- What it does: the moving half of a rudder's upper hinge on a UAV, bonded between the rudder's plastic skins.
- Datum: the hinge pin's axis.
- Skins: their inside faces are about 12.4 mm apart 7 mm behind the pin, and 8.5 mm apart 20 mm behind it. The rudder's round nose has an 8 mm radius. A notch 16.6 mm wide is cut in it for the hinge.
- Fixed half: an aluminium tongue 3.04 mm thick, with a 4 mm end radius and a 2.1 mm bore.
- Pin: a 2 mm rivet, whose two heads must stay visible for inspection.
- Motion: 25 degrees each way. The rudder is located by another hinge 248 mm away and grows 0.4% in the sun.
- Load: about 30 N across the pin.
- Outdoors; 120 a year.

Growth decides the slot: 248 mm × 0.4% is 1.0 mm, so the tongue gets 1.5 mm of free play on each side in a slot 6.04 mm wide. The slot runs 4.5 mm behind the pin, which clears the tongue's round end through the whole swing.

I print the block in ASA, which stands sunlight and bonds to the skins. It is built up along the pin's axis, so that the hinge load lies within the layers instead of pulling them apart. The pin hole is drilled afterwards to 2 mm. The cheeks beside the slot are 3.8 mm thick, and 30 N presses on them with only 2 MPa.

The knuckle is 13.6 mm wide and carries on the rudder's 8 mm nose. The notch leaves 1.5 mm at each side, enough for the rivet's heads and a look at them. Behind it, a wedge-shaped tail reaches 20 mm back and fills the space between the skins, less the glue.

CAD program (build123d, mm):

```python
"""Upper rudder hinge."""

import math
from bisect import bisect
from collections import namedtuple
from build123d import *

GLUE = 0.18  # bond line between a skin and what it lies on
SEAM = 0.09  # half the bond line between two skins
EDGE = 0.45  # half the thickness of a trailing edge
SHEET = 3.04
Flap = namedtuple("Flap", "length rake chords noses hinges horn")
AILERON = Flap(645, 0.096, (70, 49), (11, 7.6), (12, 304, 633), 268)
BRIDGE_KNUCKLE = 22
TAIL_WALL = 0.8
FIN_TOP = 276
RUDDER_Y = 19
RUDDER = Flap(FIN_TOP - RUDDER_Y, -0.49, (75, 54), (8, 8), (20, 243), 86)
HINGE_W = 14
HINGE_BACK = 7
HINGE_TAIL = 20
HINGE_PIN = 2
HINGE_FLOAT = 1.5


def between(rows, at):
    """The row at a place, on straight lines through the given rows."""
    k = min(max(bisect([r[0] for r in rows], at), 1), len(rows) - 1)
    a, b = rows[k - 1], rows[k]
    return [u + (v - u) * (at - a[0]) / (b[0] - a[0]) for u, v in zip(a[1:], b[1:])]


def steps(start, end, count):
    return [start + (end - start) * k / count for k in range(count + 1)]


def spot(place, *point):
    """A point of a piece, in the product."""
    return [round(v, 3) for v in (place * Pos(*point)).position]


def flap_row(flap, y):
    return between(((0, flap.chords[0], flap.noses[0]), (flap.length, flap.chords[1], flap.noses[1])), y)


def on_hinge(flap, y):
    """A place on the hinge line, with its y along it."""
    return Pos(flap.rake * y, y) * Rot(0, 0, -math.degrees(math.atan(flap.rake)))


def flap_contour(flap, y, inset=0, past=0):
    """A round nose and a flat flank, square to the hinge line and then seen along the stream."""
    chord, nose = flap_row(flap, y)
    stretch = math.hypot(1, flap.rake)
    chord, nose = chord / stretch, nose - SEAM
    wedge = math.asin((nose - EDGE) / chord)
    points = [((nose - inset) * math.cos(a), (nose - inset) * math.sin(a)) for a in steps(0, math.pi / 2 + wedge, 8)]
    points.append((-chord - past, points[-1][1] - (chord + past + points[-1][0]) * math.tan(wedge)))
    return [Vector(flap.rake * y + x * stretch, z) for x, z in points]


def flap_height(flap, y, back, inset=0):
    """Height of the flank, so far behind the hinge line and square to it."""
    x, y = spot(on_hinge(flap, y), -back, 0, 0)[:2]
    a, b = flap_contour(flap, y, inset)[-2:]
    return a.Y + (b.Y - a.Y) * (x - a.X) / (b.X - a.X) + SEAM


def knuckle(flap, y):
    return BRIDGE_KNUCKLE if flap is AILERON and y == flap.hinges[1] else HINGE_W


flap = RUDDER
y = RUDDER.hinges[1]
nose = RUDDER.noses[1]
play = HINGE_FLOAT
width = HINGE_W - 0.4
tail = HINGE_TAIL

flank = lambda v, back: flap_height(flap, y + v, back, TAIL_WALL + GLUE)
near = flank(knuckle(flap, y) / 2, HINGE_BACK)
with BuildPart() as part:
    for v in (-width / 2, width / 2):
        with BuildSketch(Plane.XZ.offset(-v)):
            Polygon(*((-back, side * flank(v, back)) for back, side in ((HINGE_BACK, 1), (tail, 1), (tail, -1), (HINGE_BACK, -1))), align=None)
    loft(ruled=True)
    with BuildSketch(Plane.XZ):
        Circle(nose)
        Polygon((0, nose), (-HINGE_BACK, near + TAIL_WALL), (-HINGE_BACK, -near - TAIL_WALL), (0, -nose), align=None)
        with Locations((-HINGE_BACK - 10, 0)):
            Rectangle(20, 30, mode=Mode.SUBTRACT)
        Circle(HINGE_PIN / 2, mode=Mode.SUBTRACT)
    extrude(amount=knuckle(flap, y) / 2 - 0.2, both=True)
    with Locations((5.5, 0, 0)):
        Box(20, SHEET + 2 * play, 30, mode=Mode.SUBTRACT)  # slot for the tongue

result = part.part
```
